The robot's rear door carries its charging contacts. Datum: door centre on its steel seat; x right, y up, z outward.

It fills an opening of 250 by 88, corners 8, in a shell whose surface lies at z 39 in the middle, crowned to 741 radius about a vertical axis, and leans inward toward the top by 4.1 in 100. M4 threads in the seat: (±86, 0).

Two copper bars, 70 by 14 by 3, sit at y ±13 with their backs at z 42. M3 screws at x ±25 pass through 5 mm brass spacers, 3 long. They carry 4.5 A at 29.4 V. A 12 mm panel socket at (105, −22) stands 7 out of its seat and must stay behind the bars.

Behind the door: brake knobs, 18 across, at (±108, 0), reaching z 23, or 48 when pulled, and the door must not close on a pulled one; a battery handle, 84 wide, to z 17; a strap, 190 by 20 at y −27, to z 7. 2,000 a year.

Live bars on a battery's door call for an insulator that does not feed a flame, so I take PC-ABS of class V0, injection moulded with 3 mm walls.

The face follows the shell's crown at z 39, but stands upright where the shell leans: its top edge is 1.8 proud of the shell and its bottom edge 1.8 sunk, a step that shows but fouls nothing. A flat pad, 96 by 58 mm, rises from it to z 42 and gives both bars a level seat. Its four holes of 5.2 mm pass the brass spacers; these are as long as the wall is thick, so the screws clamp metal on metal and the plastic cannot creep.

The socket sits in a round well, 24 mm wide, with its floor at z 27. Its front ends at 34, behind the bars but 2.5 beyond the crown.

At x 108 the crown leaves 28 mm inside: a knob pushed home clears the socket's well by 1, and a pulled one keeps the door from closing. Two hollow posts reach through to the seat and sink the M4 heads in 9 mm wells.

CAD program (build123d, mm):

```python
"""Charge block. The insulator of the charging bars, and the door behind which lie battery, fuse and the brakes' knobs. Its z points out of the robot."""

import functools
import math
from build123d import *

WALL = 3
INSIDE_R = WALL / 2
END_CROWN = 750
SHELL_ROWS = [(82, 6.5), (192, 11), (232, 21), (240, 27)]  # height, and how far in from the outline
CHARGE_Z, CHARGE_W, CHARGE_H = 141, 250, 88  # opening in the rear wall for the charging block, which is the battery's door
CLEAR = {3: 3.4, 4: 4.5, 5: 5.5, 6: 6.6, 8: 9}  # clearance holes
CUP_D, CUP_FLOOR = 9, 2  # wells that sink the screw heads
STRAP_Z = 114
DOOR_FACE = 39
BLOCK_DEEP = 42
BLOCK_W = 96
BLOCK_H = 58
BLOCK_SCREWS, STRAP_SCREWS = ([(x, z - CHARGE_Z) for x in (-86, 86)] for z in (CHARGE_Z, STRAP_Z))
SOCKET_AT, SOCKET_SEAT, SOCKET_WELL = (105, -22), 27, 24
BAR_Y = 13
BAR_PITCH = 50
SPACER_D = 5
TO_FRONT = (90, 0, 0)


def rounded(w, h, r, z):
    with BuildSketch() as outline:
        RectangleRounded(w, h, r)
    return outline.sketch.wire().moved(Pos(0, 0, z))


def tapered(w, h, r, rows):
    """A rounded block through rows of (z, inset)."""
    return Solid.make_loft([rounded(w - 2 * inset, h - 2 * inset, r - inset, z) for z, inset in rows], ruled=True)


def shell_inset(z):
    (z0, a), (z1, b) = next(pair for pair in zip(SHELL_ROWS, SHELL_ROWS[1:]) if z <= pair[1][0])
    return a + (b - a) * (z - z0) / (z1 - z0)


def pin(d, length, draft=0.6):
    """A boss or a core pin from z = 0 up; it is d across at z = 0 and grows by its draft."""
    return Solid.make_cone(d / 2, d / 2 + length * math.tan(math.radians(draft)), length)


def well(d, deep, screw, draft=2, floor=CUP_FLOOR):
    """The hollow of a well that sinks a screw's head, with the hole in its floor."""
    top = (d / 2 + deep * math.tan(math.radians(draft)), floor + deep)
    profile = [(0, -0.1), (screw / 2, -0.1), (screw / 2, floor), (d / 2, floor), top, (0, top[1])]
    return Solid.revolve(Face(Wire.make_polygon([(x, 0, z) for x, z in profile])), 360, Axis.Z)


@functools.cache
def block_body(wall):
    """The door: crowned like the shell, with a flat pad for the bars and a well for the socket."""
    crown = END_CROWN - shell_inset(CHARGE_Z)
    with BuildPart() as door:
        add(tapered(CHARGE_W, CHARGE_H, 8, [(-wall, wall + 0.1), (BLOCK_DEEP - wall, wall + 0.6)]))
        with Locations(Location((0, 0, DOOR_FACE - crown), TO_FRONT)):
            Cylinder(crown - wall, 2 * CHARGE_H, rotation=(0, 0, -90), mode=Mode.INTERSECT)
        add(tapered(BLOCK_W, BLOCK_H, 8, [(SOCKET_SEAT, wall - 0.7), (BLOCK_DEEP - wall, wall)]))
        with Locations((*SOCKET_AT, SOCKET_SEAT - wall)):
            add(pin(SOCKET_WELL + 2 * wall, BLOCK_DEEP, 2), mode=Mode.SUBTRACT)
    return door.part


with BuildPart() as posts:
    with Locations(*BLOCK_SCREWS):
        add(pin(CUP_D + 4, BLOCK_DEEP))
    add(block_body(WALL / 2), mode=Mode.INTERSECT)
with BuildPart() as hollow:
    add(block_body(WALL))
    fillet(hollow.faces().filter_by(GeomType.CYLINDER).sort_by(SortBy.AREA)[-1].outer_wire().edges(), INSIDE_R)
with BuildPart() as block_:
    add(block_body(0))
    add(hollow.part, mode=Mode.SUBTRACT)
    add(posts.part)
    with Locations(*BLOCK_SCREWS):
        add(well(CUP_D, BLOCK_DEEP, CLEAR[4], 0.6), mode=Mode.SUBTRACT)
    with Locations((0, 0, BLOCK_DEEP)), GridLocations(BAR_PITCH, 2 * BAR_Y, 2, 2):
        Hole(SPACER_D / 2 + 0.1, 5)
    with Locations((*SOCKET_AT, SOCKET_SEAT)):
        Hole(6.1, 5)  # GX12 panel socket

result = block_.part
```
